Design the closure for an access opening under an aircraft's wing. The crew opens it to reach the bolts, cable connector and junction box at a joint between two wing sections.

1. The underside is plastic film 0.025 mm thick. The opening starts at the section's end and reaches 60 mm inward; it is 520 mm long fore and aft, with 20 mm corner radii at its inner end.
2. The next section begins at the joint with an opening of its own. The closure must not cross the joint.
3. There is free film around the other three sides.
4. At top speed the air presses with about 90 Pa.
5. It must come off and go back without tools, between -60 and +50 °C.
6. We need 64 a year.

The force is small: 90 Pa over 60 x 520 mm is 2.8 N. A hatch with a frame and screws would weigh far more than the load deserves, so the cover is a plain rectangle of PET film, as thin as the film around it at 0.025 mm. It weighs little more than a gram.

It measures 69.9 x 540 mm. That gives a 10 mm lap on the three sides where there is film to land on, and peelable tape holds it there. The fourth edge stops 0.1 mm short of the joint, so each section keeps its own cover and either can be opened alone. The corners stay square, as the lap covers the opening's radii. A laser cuts the film from the roll without a die.

As drawn, the cover isn't held well enough: nothing holds its fourth edge over the opening's 520 mm. With PET's modulus of about 4 GPa, 90 Pa bows that edge some 15 mm, and it can flap and tear. A stiffer edge is no cure, as its ends would rest on film that is loose along the joint too. Before it flies, a strip of the same peelable tape, 40 x 540 mm, must join the edges of the two covers that meet at the joint; the film then spans 120 mm from lap to lap and bows about 2 mm. The strip is peeled off first, and either cover still opens alone. But it crosses the joint, which point 2 of the brief forbids, so the choice is the lead engineer's: either point 2 allows this tape, which already seals the skins on top of the same joint, or the opening needs another closure. Until that is decided, the cover isn't fit to fly.

The model, in CadQuery:

```python
"""Joint cover."""

import cadquery as cq

BOND = 0.1                                      # gap left at the joint
FILM_T = 0.025
JOINT_OPENING = (60, 520)
COVER_LAP = 10


def sheet(w, h, t):
    return cq.Workplane("XY").box(w, h, t, centered=(True, True, False))


def make_joint_cover():
    """Held by peelable tape; it comes off for the bolts, the connector and the junction box"""
    return sheet(JOINT_OPENING[0] + COVER_LAP - BOND, JOINT_OPENING[1] + 2 * COVER_LAP, FILM_T)


result = make_joint_cover()
```
